Inside a cart's control cabinet, the electrical units need a mounting surface on the steel rear wall, which cannot be reached from behind once the cabinet is closed. With y across from the cart's side and z up from the floor, it carries a 3.0 kg power supply centred at (256, 255) with M5 holes on 294 × 97 mm, a 2.1 kg controller at (256, 422) with M5 holes on 261 × 150 mm, a 1.8 kg switchgear rail at (256, 575) with two M5 holes 300 mm apart, and M5 earth screws at (100, 500) and (100, 545). It must lie within y 60 to 450 and z 170 to 635 to be served through the door, and may stand 30 mm off the wall; the cart shakes on rough joints in the floor, and 200 are built a year.

Every screw must go in from the door side, so the threads have to be captive and need room behind the surface. I use a shallow pan: 2.5 mm S235, cut by laser, with both upright edges folded back to 22 mm and welded to the wall.

Twelve 7 mm holes centre M5 weld nuts on the back. The nuts are 4 mm high and the pan leaves 19.5 mm behind its face, so screw ends stay clear of the wall.

The two folds stiffen the 450 mm height against the shaking of about 7 kg of equipment. Top and bottom stay open, which saves two bends and the corner joints. The pan is 368 mm wide, so the power supply's outer holes still lie on the flat between the bends. Laser cutting puts all the holes in one blank without a drilling jig.

The part in FreeCAD (millimetres):

```python
"""Equipment pan, drawn lying on its face: x and y here are the brief's y and z, z = 0 is the face toward the door, and the folds rise along +z to the wall."""

import math
import FreeCAD as App
import Part
from FreeCAD import Vector

DECK_T = 2.5
PAN_Y, PAN_Z, PAN_DEEP, PAN_R = (72, 440), (178, 628), 22, 2.5  # equipment pan
SUPPLY, SUPPLY_AT = (278, 127, 83), (256, 255)
CONTROLLER, CONTROLLER_AT = (245, 180, 45), (256, 422)
EAR = 16
DIN_L, DIN_AT = 320, (256, 575)  # EN 60715 top-hat rail 35 x 7.5
EARTHS_AT = ((100, 500), (100, 545))


def ring(pcd, angles, z=0):
    """Points on a bolt circle: a count, or their angles."""
    angles = [360 * k / angles for k in range(angles)] if isinstance(angles, int) else angles
    return [(pcd / 2 * math.cos(math.radians(a)), pcd / 2 * math.sin(math.radians(a)), z) for a in angles]


def grid(across, z=0):
    return [(i * across[0] / 2, j * across[1] / 2, z) for i, j in ((-1, -1), (1, -1), (1, 1), (-1, 1))]


WELD_NUTS = {5: (10, 4, 7, 0.7), 6: (11, 5, 8, 0.9), 12: (19, 10, 15, 1.4)}  # DIN 929: flats, height, hole in the sheet, height of the collar that centres it


def holes(points, d, at=(0, 0)):
    return [(at[0] + p[0], at[1] + p[1], d) for p in points]


def ear_holes(size):
    return grid((size[0] + EAR, size[1] - 30))


PAN_SCREWS = [  # over M5 weld nuts: y, z, and the thickness under the head
    *holes(ear_holes(SUPPLY), 2, SUPPLY_AT), *holes(ear_holes(CONTROLLER), 2, CONTROLLER_AT), *holes(ring(DIN_L - 20, 2), 1, DIN_AT), *holes(EARTHS_AT, 0.8)]


def pan_profile():
    """The folded section across the pan, at its low end."""
    y0, y1 = PAN_Y[0] + DECK_T + PAN_R, PAN_Y[1] - DECK_T - PAN_R
    outer = PAN_R + DECK_T
    c = math.sqrt(0.5)

    def at(x, z):
        return Vector(x, PAN_Z[0], z)

    def line(a, b):
        return Part.LineSegment(at(*a), at(*b)).toShape()

    def bend(a, middle, b):
        return Part.Arc(at(*a), at(*middle), at(*b)).toShape()

    return Part.Face(Part.Wire([
        line((y0 - outer, PAN_DEEP), (y0 - outer, outer)),
        bend((y0 - outer, outer), (y0 - outer * c, outer - outer * c), (y0, 0)),
        line((y0, 0), (y1, 0)),
        bend((y1, 0), (y1 + outer * c, outer - outer * c), (y1 + outer, outer)),
        line((y1 + outer, outer), (y1 + outer, PAN_DEEP)),
        line((y1 + outer, PAN_DEEP), (y1 + PAN_R, PAN_DEEP)),
        line((y1 + PAN_R, PAN_DEEP), (y1 + PAN_R, outer)),
        bend((y1 + PAN_R, outer), (y1 + PAN_R * c, outer - PAN_R * c), (y1, DECK_T)),
        line((y1, DECK_T), (y0, DECK_T)),
        bend((y0, DECK_T), (y0 - PAN_R * c, outer - PAN_R * c), (y0 - PAN_R, outer)),
        line((y0 - PAN_R, outer), (y0 - PAN_R, PAN_DEEP)),
        line((y0 - PAN_R, PAN_DEEP), (y0 - outer, PAN_DEEP)),
    ]))


piece = pan_profile().extrude(Vector(0, PAN_Z[1] - PAN_Z[0], 0))
piece = piece.cut([Part.makeCylinder(WELD_NUTS[5][2] / 2, DECK_T + 2, Vector(x, y, -1)) for x, y, _ in PAN_SCREWS])

result = piece
Part.show(result)
```
